Design the pinion that a small servomotor carries into a robot's oil-filled gear room, where it drives a 108-tooth wheel of module 1 at a ratio of 6:1, with the axes 63 mm apart. From the motor's face, the 11 mm shaft ends at 25 mm, with a 4 × 12 key centred at 14 mm and an M4 thread 10 mm deep in its end; a 20 × 26 × 10 needle bearing without an inner ring stands at 34 to 44 mm, and the wheel's teeth at 63 to 73 mm. Motor and pinion go in together through that bearing, no press force may pass through the motor, and the peak is 3.8 Nm at up to 5,000 rpm.

The ratio asks for 108 / 6 = 18 teeth, and (108 + 18) / 2 gives the 63 mm centres. Their tips are turned to 19.8 mm, just small enough to pass the 20 mm needle bearing.

The needles run directly on the hub, so it needs a hard surface: 16MnCr5, hobbed, case-hardened, then ground in the bore and on the race. The tooth tips pass the bearing with 0.1 mm of play all round, so a sharp front edge on the hub could land on the needles and score them. This edge therefore has a 15° lead-in, 2 mm long, ground smooth with the race. It takes 0.54 mm off the radius, over five times that play, and ends 6 mm short of the needle bearing's place. The teeth are 12 mm wide and overlap the wheel by 1 mm at each side. Before them, a 15 mm neck lets the hob run out, because the tooth roots lie at 15.5 mm.

The bore is 0.008 mm over the shaft, a push fit. An M4×25 screw, sunk down an 8 mm hole through the toothed end, draws the pinion against the shaft's end. The neck keeps 3.5 mm of wall round that hole. The tooth force is 3.8 / 0.009 = 422 N, which bends the neck with only about 24 MPa.

The model, in CadQuery:

```python
"""Pinion 5. z = 0 is the hub's open end, 7 mm in front of the motor's face; the teeth lie toward +z."""

import math
import cadquery as cq

PUSH = 0.008  # play of a ring or hub that is pushed on by hand
CLEARANCE = 4.5
CHAMFER = 0.4


def cos(degrees):
    return math.cos(math.radians(degrees))


def sin(degrees):
    return math.sin(math.radians(degrees))


def tan(degrees):
    return math.tan(math.radians(degrees))


def polar(radius, angle):
    return radius * cos(angle), radius * sin(angle)


SHAFT, SHAFT_LENGTH = 11, 25
PINION_GRIP = 17
MOTOR_WALL = 49
QUENCHED = 0.04
PINION_X = 56

# Teeth
MODULE, COUNT = 1, 18
TIP_D = MODULE * (COUNT + 2)
BASE = MODULE * COUNT / 2 * cos(20)


def half_angle(radius):
    """Half a tooth's thickness at a radius, in degrees."""
    involute = lambda a: math.tan(a) - a
    pitch = (math.pi / 2 - QUENCHED / MODULE) / COUNT
    return math.degrees(pitch + involute(math.radians(20)) - involute(math.acos(min(BASE / radius, 1))))


def gaps(start, end):
    """All that the hob takes from the blank."""
    tip = TIP_D / 2 + 0.05
    root = TIP_D / 2 - 2.25 * MODULE
    foot = max(root, BASE)
    middle = 0.6 * foot + 0.4 * tip
    spot = lambda k, side, r: polar(r, 360 * k / COUNT + side * half_angle(r))
    outline = cq.Workplane("XY", origin=(0, 0, start)).circle(tip + 1).moveTo(*spot(0, -1, root))
    for k in range(COUNT):
        if k:
            outline = outline.lineTo(*spot(k, -1, root))
        outline = (
            outline.lineTo(*spot(k, -1, foot))
            .threePointArc(spot(k, -1, middle), spot(k, -1, tip))
            .lineTo(*spot(k, 1, tip))
            .threePointArc(spot(k, 1, middle), spot(k, 1, foot))
            .lineTo(*spot(k, 1, root))
        )
    return outline.close().extrude(end - start)


# A keyed hub that runs in a needle bearing, the hob's run-out, and teeth that pass that bearing
HUB_D, HUB_END = 20, 45
NECK_D = TIP_D - 5
TEETH_D = TIP_D - 0.2
TEETH_START = HUB_END + 10
TEETH_END = TEETH_START + 12
BORE_D = SHAFT + PUSH
SEAT = MOTOR_WALL + SHAFT_LENGTH - PINION_X

# A parallel key on the shaft's +x side
KEY_WIDTH = 4
KEY_FLOOR = SHAFT / 2 - 0.6 * KEY_WIDTH
KEY_ROOF = KEY_FLOOR + KEY_WIDTH + 0.2
KEYWAY_END = SEAT - 4  # a blind keyway stops short of the bore's floor, which leaves room for the chips

profile = [
    (BORE_D / 2 + CHAMFER, 0),
    (HUB_D / 2 - CHAMFER, 0),
    (HUB_D / 2, CHAMFER),
    # What is ground off the hub's front edge, so that it does not score the needles: 15 degrees, from 2 mm behind the edge
    (HUB_D / 2, HUB_END - 2),
    (HUB_D / 2 - 2 * tan(15), HUB_END),
    (NECK_D / 2, HUB_END),
    (NECK_D / 2, TEETH_START),
    (TEETH_D / 2, TEETH_START),
    (TEETH_D / 2, TEETH_END - CHAMFER),
    (TEETH_D / 2 - CHAMFER, TEETH_END),
    (0, TEETH_END),
    (0, SEAT),
    (BORE_D / 2, SEAT),
    (BORE_D / 2, CHAMFER),
]

keyway = cq.Workplane("XY").box(KEY_ROOF, KEY_WIDTH, KEYWAY_END, centered=(False, True, False))

result = (
    cq.Workplane("XZ")
    .polyline(profile)
    .close()
    .revolve(360, (0, 0, 0), (0, 1, 0))
    .cut(gaps(TEETH_START, TEETH_END))
    .cut(keyway)
    # screw seat and screw hole
    .faces(">Z")
    .workplane(origin=(0, 0, TEETH_END))
    .cboreHole(CLEARANCE, 8, TEETH_END - (SEAT + PINION_GRIP))
)
```
